- Fixed foot of a large robot arm, which slews on top of it. Datum: slewing axis and foot soles; x to the rear, mm.
- Below: four M24 bolts at (±240, ±300), through pads 65 high. Between the pads, a sheet tray shuts the base from below, with 22 M5 screws into a face at z 3.
- Above, at z 255: a reducer's fixed face with a 250 spigot and nine M16 threads on a 180 circle. Its case, up to 345 across, turns above that. Oil leaves the face through a 10 hole at (0, 112).
- Centre: a 70 cable tube, flanged from below with four M6 on a 94 circle.
- Inside: a loop of 22 thick cable, about 0.85 m long, laid in from below. At z 160, a clamp with two M6, 58 apart, holds it at (195, 85), and an M6 earth screw sits at (250, -80).
- Rear, at x 408: connector box, six M6 at y ±131, z 81, 141 and 201; opening 216 × 120.
- A stop arm, 24 wide, pivots on an M10 shoulder screw at x 312, z 297, and swings 35° each way. It takes about 160 kN sideways.
- The arm's column turns above z 355. A striker under it passes 199 to 274 from the axis, down to z 308, and swings the stop arm.
- Tilting moment 8,550 Nm in work, 12,000 Nm in an emergency.
- Spray water; 300 a year.

The base needs a stiff deck over a large open room, plus feet and a post in odd places. At 300 a year that is a sand casting. Ductile iron bends before it cracks, which suits the blow on the stop.

- The room opens downward, so one large core forms it and the cable loop goes in from below. The ring round it is 574 across with a 13 wall, and the hollows of the feet lie outside that wall.
- The deck is 27 thick under the reducer. At 12,000 Nm the worst of its nine screws sees 4 × 12,000 / (9 × 0.18) = 30 kN.
- With the arm straight ahead, each of the two lifted foot bolts sees 12,000 / (2 × 0.48) = 12.5 kN. With it out diagonally, the worst one sees about 16 kN.
- The stop arm lies in a pocket in a 124 wide post. It comes to rest against the pocket's wall, so the casting takes the blow. A gusset ties the post to the rear box.
- Oil runs through the deck to a plug in the drum's side. A separate hole lets spray water out of the well.

CAD program (build123d, mm):

```python
"""Base. The origin lies on the slewing axis, 90 below the foot soles: z here is the brief's z plus 90."""

from collections import namedtuple
from functools import cache
from math import asin, atan2, cos, dist, pi, radians, sin, tan
from build123d import *

DRAFT = 1.5  # degrees, on cast walls
STOCK = 4  # on cast faces that are machined
LEAD_IN = 0.8  # chamfer at the mouth of a seat
MILLED_PLAY = 0.06  # goes on seats over 100 where seat or spigot is milled, being past the boring head
CORD = 2
O_RING_GROOVE = (2.8, 1.5)
PITCH = {3: 0.5, 4: 0.7, 5: 0.8, 6: 1, 8: 1.25, 10: 1.5, 12: 1.75, 16: 2, 20: 2.5, 24: 3}  # ISO 261
CLEAR = {3: 3.4, 4: 4.5, 5: 5.5, 6: 6.6, 8: 9, 10: 11, 12: 13.5, 16: 17.5, 20: 22, 24: 25}  # ISO 273
SOCKET_HEAD = {3: (5.5, 2.5), 4: (7, 3), 5: (8.5, 4), 6: (10, 5), 8: (13, 6), 10: (16, 8), 12: (18, 10), 16: (24, 14)}  # ISO 4762: head, key
GAUGE_D = 10
CENTRE = (0, 0)
DOWN = (Align.CENTER, Align.CENTER, Align.MAX)
WAYS = {"+X": (1, 0, 0), "-X": (-1, 0, 0), "+Y": (0, 1, 0), "-Y": (0, -1, 0), "+Z": (0, 0, 1), "-Z": (0, 0, -1)}
Holes = namedtuple("Holes", "name way level spots d depth thread sink reamed through point", defaults=(0, None, False, False, 140))
Seat = namedtuple("Seat", "name way level at d depth cored fit", defaults=(0, True))
Land = namedtuple("Land", "name way level at d cored spigot above", defaults=(0, 0, 2 * STOCK))
Pocket = namedtuple("Pocket", "name way level belt above", defaults=(2 * STOCK,))
Groove = namedtuple("Groove", "name way level at d width")  # in a bore, from its level outward


def face_at(way, level, at=CENTRE):
    origin = {"X": (level, *at), "Y": (at[0], level, at[1]), "Z": (*at, level)}[way[1]]
    return Plane(origin, x_dir=(0, 1, 0) if way[1] == "X" else (1, 0, 0), z_dir=WAYS[way])


def on(way, level, at=CENTRE, turn=0):
    return face_at(way, level, at).location * Rot(0, 0, turn)


def polar(r, angle, centre=CENTRE):
    return (centre[0] + r * cos(radians(angle)), centre[1] + r * sin(radians(angle)))


def ring(count, circle, centre=CENTRE, first=0.5):
    """A bolt circle; its first hole lies that part of a pitch from the u axis."""
    return [polar(circle / 2, (k + first) * 360 / count, centre) for k in range(count)]


def swung(places, angle=0, to=CENTRE):
    c, s = cos(radians(angle)), sin(radians(angle))
    return [(to[0] + u * c - v * s, to[1] + u * s + v * c, *rest) for u, v, *rest in places]


def seen(way, belt):
    """The belt in the coordinates of a face that looks that way."""
    return [(u, -v, r) for u, v, r in belt[::-1]] if way in ("+Y", "-Z", "-X") else list(belt)


def rounded(*corners):
    """The belt of a polygon whose corners are (u, v) or (u, v, radius)."""
    belt = []
    for k, (u, v, *radius) in enumerate(corners):
        a, b = ((Vector(*corners[(k + step) % len(corners)][:2]) - Vector(u, v)).normalized() for step in (-1, 1))
        r, sine = sum(radius), b.cross(a).Z
        centre = Vector(u, v) + (a + b) * (r / abs(sine) if r else 0)
        belt.append((centre.X, centre.Y, r if sine > 0 else -r))
    return belt


def oblong(u0, u1, v0, v1, r=0):
    return rounded((u0, v0, r), (u1, v0, r), (u1, v1, r), (u0, v1, r))


def disc(d, at=CENTRE):
    return [(*at, d / 2)]


def wraps(belt):
    """For each circle of a belt: where the belt meets it, the middle of the wrap, and where it leaves."""
    heads = [atan2(b[1] - a[1], b[0] - a[0]) - asin((b[2] - a[2]) / dist(a[:2], b[:2])) for a, b in zip(belt, belt[1:] + belt[:1])]
    out = []
    for k, (u, v, r) in enumerate(belt):
        turn = (heads[k] - heads[k - 1]) % (2 * pi) - (2 * pi if r < 0 else 0)
        out.append([(u + r * sin(heads[k - 1] + part * turn), v - r * cos(heads[k - 1] + part * turn)) for part in (0, 0.5, 1)])
    return out


def outline(belt, plane=Plane.XY):
    with BuildSketch(plane) as sketch:
        if len(belt) == 1:
            with Locations(belt[0][:2]):
                Circle(belt[0][2])
        else:
            points = wraps(belt)
            with BuildLine():
                for k, wrap in enumerate(points):
                    Line(points[k - 1][2], wrap[0])
                    if belt[k][2]:
                        ThreePointArc(*wrap)
            make_face()
    return sketch.sketch


def block(way, level, belt, height, mode=Mode.ADD):
    """A straight extrusion."""
    extrude(outline(seen(way, belt), face_at(way, level)), height, dir=WAYS[way], mode=mode)


def drafted(way, level, belt, height, edge=0, draft=DRAFT):
    with BuildPart() as form:
        extrude(outline(seen(way, belt)), height, taper=draft)
        if edge:
            fillet(form.edges().group_by(Axis.Z)[-1], edge)
    return on(way, level) * form.part


def boss(way, level, belt, height, edge=0, draft=DRAFT, mode=Mode.ADD):
    """A cast extrusion: it tapers away from its level, and its top edge is rounded."""
    add(drafted(way, level, belt, height, edge, draft), mode=mode)


def blend(part, r):
    """Rounds the corners that the last feature has made with the rest."""
    fillet(part.edges(Select.NEW), r)


def spin(axis, corners, at=CENTRE, mode=Mode.ADD):
    """A revolve of corners (radius, level) or (radius, level, fillet)."""
    plane = face_at("+" + axis, 0, at)
    section = outline(rounded(*corners), Plane(plane.origin, x_dir=plane.x_dir, z_dir=-plane.y_dir))
    revolve(section, Axis(plane.origin, plane.z_dir), mode=mode)


def tapped(name, way, level, spots, d, length, through=False):
    return Holes(name, way, level, spots, d, length if through else length + 2 * PITCH[d], length, through=through)


def bolted(name, way, level, spots, d, depth, sink=0):
    return Holes(name, way, level, spots, CLEAR[d], depth, sink=(SOCKET_HEAD[d][0] + 1, sink) if sink else None, through=True)


def gauge_hole(way, level, at, depth, through=False):
    """One of a pair of holes that a gauge pin lines up, to master an axis."""
    return Holes("gauge hole", way, level, [at], GAUGE_D, depth, reamed=True, through=through)


def pilot_seat(name, way, level, at, d, depth, cored=0):
    return Seat(name, way, level, at, d + MILLED_PLAY * (d > 100), depth, cored)


def hole_cutter(holes):
    r = (holes.d - (PITCH[holes.d] if holes.thread else 0.2 * holes.reamed)) / 2
    depth = holes.depth + (holes.reamed and not holes.through)
    mouth, length = (holes.d, holes.thread) if holes.thread else holes.sink or (holes.d, holes.depth)
    with BuildPart() as cutter:
        Cylinder(mouth / 2, length, align=DOWN)
        spin("Z", [(0, -depth - (0 if holes.through else r / tan(radians(holes.point / 2)))), (r, -depth), (r, 0), (0, 0)])
    return cutter.part


def cutters(cut):
    """What a machined feature takes away."""
    if isinstance(cut, Holes):
        drill = hole_cutter(cut)
        return [on(cut.way, cut.level, at) * drill for at in cut.spots]
    with BuildPart() as cutter:
        if isinstance(cut, Pocket):
            block(cut.way, cut.level, cut.belt, cut.above)
        elif isinstance(cut, Groove):
            block(cut.way, cut.level, disc(cut.d, cut.at), cut.width)
        else:
            r, out = cut.d / 2, sum(WAYS[cut.way])
            if isinstance(cut, Land):
                corners = [(cut.spigot / 2, 0), (r, 0), (r, cut.above), (cut.spigot / 2, cut.above)]
            else:
                corners = [(0, -cut.depth), (r, -cut.depth), *([(r, -LEAD_IN), (r + LEAD_IN, 0)] if cut.fit else [(r, 0)]), (0, 0)]
            spin(cut.way[1], [(q, cut.level + out * h) for q, h in corners], cut.at)
    return [cutter.part]


def machine(*cuts):
    """Takes the machined features off the part in hand: faces and seats first, then the holes."""
    for drilled in (False, True):
        if tools := [tool for cut in cuts if isinstance(cut, Holes) == drilled for tool in cutters(cut)]:
            add(tools, mode=Mode.SUBTRACT)


Reducer = namedtuple("Reducer", "d flange pilot rear front output reach case_screws output_screws ratio")  # screws: count, size, circle
REDUCER_1 = Reducer(345, 25, 284, 12, 88, 250, 100, (16, 12, 317), (9, 16, 180), 35)
FEET = [(x, y) for x in (-240, 240) for y in (-300, 300)]
BASE_Z, FOOT_Z, RING_Z, DRUM_Z = 90, 177, 303, 440
BASE_SOLE = BASE_Z + 3  # the parting; only the feet stand lower
BASE_R, BASE_WALL, FOOT_WALL, ROOF_Z = 287, 13, 28, 279
DRUM_R, DRUM_BORE = 194, 358
TURRET_Z = 445  # the column's joint face
DECK_Z = 318  # underside of the deck that carries reducer 1
REAR_X, REAR_HALF = 408, 150
SLOT_ANGLES = range(45, 151, 15)
STOP_SLOTS = [side * angle for side in (-1, 1) for angle in SLOT_ANGLES]
CAM_HOLES = [polar(262, side * (angle + SLOT_ANGLES.step / 2)) for side in (-1, 1) for angle in SLOT_ANGLES[:-1]]  # in the lands between the slots
POST_TOP, POST_HALF = 442, 62
TOGGLE_AT = (312, 0)
TOGGLE_Z = 387
TOGGLE_HALF = 12
TOGGLE_SWING = 35
PIVOT = (12, 25, 10, 16)  # ISO 7379: shoulder and its length, thread and its length
GAUGE_1, GAUGE_1_Z = (-222, 60), 341
SUMP_AT, SUMP_D, SUMP_Z, SUMP_RING = (0, 112), 10, 332, 12
WEEP_D, WEEP_DIP = 10, 2  # water that gets under the column's rim leaves the drum's well by a hole that dips into its floor
FRONT_BOSS_X = -305
SITE_EARTH = (-120, 122)
SITE_EARTH_X = REAR_X + 8
BOX_Z = (150, 312)
BOX_MID = sum(BOX_Z) / 2
BOX_SCREWS = [(y, BOX_MID + z) for y in (-131, 131) for z in (-60, 0, 60)]
BOX_WINDOW = oblong(-108, 108, 170, 290, 12)
BASE_EARTH = (250, -80)
CLAMP_SCREWS = [(0, -29), (0, 29)]
BASE_CLAMP = (250, (195, 85), 145)  # level, place, heading of the cable; a hand reaches it through the connector window
TUBE_SCREWS = ring(4, 94)
TRAY_SCREWS = [*(polar(BASE_R - BASE_WALL / 2, angle) for angle in range(50, 311, 20)),
               *((x, side * y) for x, y in ((250, REAR_HALF - BASE_WALL / 2), (350, REAR_HALF - BASE_WALL / 2), (REAR_X - 9, 120), (REAR_X - 9, 40)) for side in (-1, 1))]


def output_ring(reducer, centre=CENTRE):
    return ring(reducer.output_screws[0], reducer.output_screws[2], centre)


CARRIER_Z = TURRET_Z - REDUCER_1.reach
WELL_Z, WELL_FILLET = CARRIER_Z + 2, 8
TOGGLE_POCKET = [(*at, TOGGLE_HALF) for at in (TOGGLE_AT, *(polar(56, 180 + side * TOGGLE_SWING, TOGGLE_AT) for side in (-1, 1)))]
CAM_TAPPING = tapped("cam screws", "+Z", RING_Z, CAM_HOLES, 8, 12)
SITE_EARTH_CUTS = [Pocket("earth seat", "+X", SITE_EARTH_X, swung(oblong(-22, 22, -13, 13, 11), to=SITE_EARTH), STOCK), tapped("site earth", "+X", SITE_EARTH_X, [SITE_EARTH], 8, 14)]
BASE_CUTS = [
    Land("deck, underside", "-Z", DECK_Z, CENTRE, 230, 56),
    Land("clamp boss", "-Z", BASE_CLAMP[0], BASE_CLAMP[1], 96),
    tapped("cable tube screws", "-Z", DECK_Z, TUBE_SCREWS, 6, 13),
    Land("earth boss", "-Z", BASE_CLAMP[0], BASE_EARTH, 40),
    tapped("clamp and earth screws", "-Z", BASE_CLAMP[0], [*swung(CLAMP_SCREWS, BASE_CLAMP[2], BASE_CLAMP[1]), BASE_EARTH], 6, 14),
    *[Land("foot seat", "+Z", FOOT_Z, at, 56) for at in FEET],
    Land("deck", "+Z", CARRIER_Z + 5, CENTRE, 280, 56),
    pilot_seat("reducer 1 pilot", "+Z", CARRIER_Z + 5, CENTRE, REDUCER_1.output, 5, 56),
    Seat("O-ring recess", "+Z", CARRIER_Z, SUMP_AT, SUMP_RING + 2 * CORD, O_RING_GROOVE[1], fit=False),
    Holes("oil passage", "+Z", CARRIER_Z, [SUMP_AT], SUMP_D, CARRIER_Z - SUMP_Z, point=118),
    Holes("oil drain", "+Y", DRUM_R, [(SUMP_AT[0], SUMP_Z)], 12, DRUM_R - SUMP_AT[1] + SUMP_D / 2, 17, point=118),
    Holes("weep hole", "+Y", DRUM_R, [(0, WELL_Z - WEEP_DIP + WEEP_D / 2)], WEEP_D, DRUM_R - DRUM_BORE / 2 + 2 * WELL_FILLET, point=118),
    Pocket("toggle pocket", "+Z", TOGGLE_Z, TOGGLE_POCKET, POST_TOP + 1 - TOGGLE_Z),
    tapped("toggle pivot", "+Z", TOGGLE_Z, [TOGGLE_AT], PIVOT[2], PIVOT[3] + 3),
    Land("gauge seat", "+Z", GAUGE_1_Z, GAUGE_1, 26, above=STOCK),
    gauge_hole("+Z", GAUGE_1_Z, GAUGE_1, 15),
    Seat("cable tube bore", "-Z", DECK_Z, CENTRE, 70.2, 37, 56, False),
    bolted("foot bolts", "+Z", FOOT_Z, FEET, 24, FOOT_Z - BASE_Z),
    Holes("dowel holes", "+Z", FOOT_Z, [(176, -320), (-176, 320)], 20, FOOT_WALL + 2, through=True),
    bolted("reducer 1 screws", "-Z", DECK_Z, output_ring(REDUCER_1), 16, 37),
    Pocket("connector face", "+X", REAR_X, oblong(-165, 165, 138, 340, 12), 14),
    Pocket("gate", "+X", REAR_X + 8, oblong(-34, 34, 80, 150, 11)),
    Pocket("connector window", "+X", REAR_X - 24, BOX_WINDOW, 24),
    tapped("box screws", "+X", REAR_X, BOX_SCREWS, 6, 12),
    *[Land("sole", "-Z", BASE_Z, at, 110) for at in FEET],
    tapped("tray screws", "-Z", BASE_SOLE, TRAY_SCREWS, 5, 12),
]


def base_tail():
    """The box behind the ring, whose top rises by a ramp."""
    ramp = rounded((200, 0), (REAR_X + 20, 0), (REAR_X + 20, 326), (347, 326, 20), (307, RING_Z - 2, 40), (200, RING_Z - 2))
    with BuildPart() as tail:
        boss("+Z", BASE_SOLE, oblong(205, REAR_X + 11, -REAR_HALF, REAR_HALF, 14), 240)
        block("+Y", -REAR_HALF, ramp, 2 * REAR_HALF, Mode.INTERSECT)
        fillet([edge for edge in tail.edges() if edge.bounding_box().min.Z > RING_Z - 3 and abs(edge.center().Y) > 100], 5)
    return tail.part


@cache
def base_body():
    sole = BASE_SOLE
    with BuildPart() as base:
        spin("Z", [(0, sole), (BASE_R, sole), (BASE_R - 5, RING_Z, 5), (DRUM_R, RING_Z, 4), (DRUM_R - 4, DRUM_Z, 3), (0, DRUM_Z)])
        add(base_tail())
        for x, y in FEET:
            foot = [(x, y, 48), (x * 0.72, y * 1.06, 36), (x * 0.2, y * 0.8, 36), (x * 0.86, y * 0.55, 30)]
            boss("+Z", sole, foot if x * y > 0 else foot[::-1], FOOT_Z - sole, 6)
            blend(base, 8)
            boss("+Z", FOOT_Z, disc(52, (x, y)), STOCK)
            boss("-Z", sole, disc(84, (x, y)), sole - BASE_Z + STOCK)
        boss("+Z", RING_Z - 8, oblong(274, 334, -POST_HALF, POST_HALF, 12), POST_TOP + 8 - RING_Z, 5)  # the post behind the drum, and its gusset
        loft([outline(oblong(300, x, -half, half, 6), Plane.XY.offset(z)) for z, x, half in ((305, 408, POST_HALF - 4), (322, 407, POST_HALF - 5), (385, 329, POST_HALF - 8))], ruled=True)
        boss("+Z", 320, disc(26, (364, -90)), 11, 2)
        boss("+Z", sole, oblong(FRONT_BOSS_X, -270, -30, 30, 10), 150, 5)
        blend(base, 5)
        boss("+Z", RING_Z - 1, oblong(-268, -205, 20, 85, 10), 42, 4)
        blend(base, 5)
        flare = rounded((230, RING_Z - 0.5), (274.5, RING_Z, 38), (276, RING_Z + 44), (284, RING_Z + 44), (284, RING_Z - 6), (230, RING_Z - 6))  # the post's foot flows into the ring
        extrusion = extrude(outline(flare, Plane.XZ), POST_HALF, both=True, mode=Mode.PRIVATE)
        add(extrusion & drafted("+Z", RING_Z - 8, oblong(220, 295, 12 - POST_HALF, POST_HALF - 12), 60))
        # pockets round the ring, for the cams of an optional zone switch
        slot = rounded((202, -17, 5), (246, -21, 5), (246, -7, 3), (300, -7), (300, 7), (246, 7, 3), (246, 21, 5), (202, 17, 5))
        pocket = drafted("-Z", RING_Z + 1, slot, 15, draft=3)
        with Locations(*[Rot(0, 0, angle) for angle in STOP_SLOTS]):
            add(pocket, mode=Mode.SUBTRACT)
        # the well for the reducer
        spin("Z", [(0, CARRIER_Z + 5 + STOCK), (134, CARRIER_Z + 5 + STOCK), (138, WELL_Z), (DRUM_BORE / 2 - 2, WELL_Z, WELL_FILLET), (DRUM_BORE / 2 + 1, DRUM_Z), (0, DRUM_Z)], mode=Mode.SUBTRACT)
    return base.part


@cache
def base_room():
    """The room for the cable loop, open below, and the hollow of the post."""
    sole, inner = BASE_SOLE, BASE_R - BASE_WALL
    with BuildPart() as room:
        spin("Z", [(0, sole), (inner, sole), (inner - 6, ROOF_Z, 10), (168, ROOF_Z, 8), (165, DECK_Z, 10), (112, DECK_Z), (108, DECK_Z - STOCK), (30, DECK_Z - STOCK), (28, CARRIER_Z + 40), (0, CARRIER_Z + 40)])
        boss("+Z", sole, oblong(180, REAR_X - 18, BASE_WALL - REAR_HALF, REAR_HALF - BASE_WALL, 24), ROOF_Z - sole + 4, 10)
        boss("+Z", sole, oblong(342, REAR_X - 17, -122, 122, 16), 305 - sole, 8)
        boss("+Z", ROOF_Z, oblong(289, 321, 16 - POST_HALF, POST_HALF - 16, 10), 55, 6, 3)
        level, at, heading = BASE_CLAMP
        for pad in (swung(oblong(-18, 18, -42, 42, 10), heading, at), disc(26, BASE_EARTH)):
            boss("-Z", ROOF_Z + 6, pad, ROOF_Z + 6 - level + STOCK, mode=Mode.SUBTRACT)
    return room.part


def foot_rooms():
    """They lie outside the ring's wall, which runs unbroken round the cable room."""
    hollows = [[(x * 0.92, y * 0.78, 18), (x * 0.72, y * 1.06, 20), (x * 0.5, y * 0.95, 17)][::1 if x * y > 0 else -1] for x, y in FEET]
    return [drafted("+Z", BASE_SOLE, hollow, FOOT_Z - BASE_SOLE - FOOT_WALL, 8) + drafted("-Z", BASE_SOLE, hollow, 30, draft=5) for hollow in hollows]


with BuildPart() as base:
    add(base_body())
    add([base_room(), *foot_rooms()], mode=Mode.SUBTRACT)
    machine(*BASE_CUTS, *SITE_EARTH_CUTS, CAM_TAPPING)

result = base.part
```
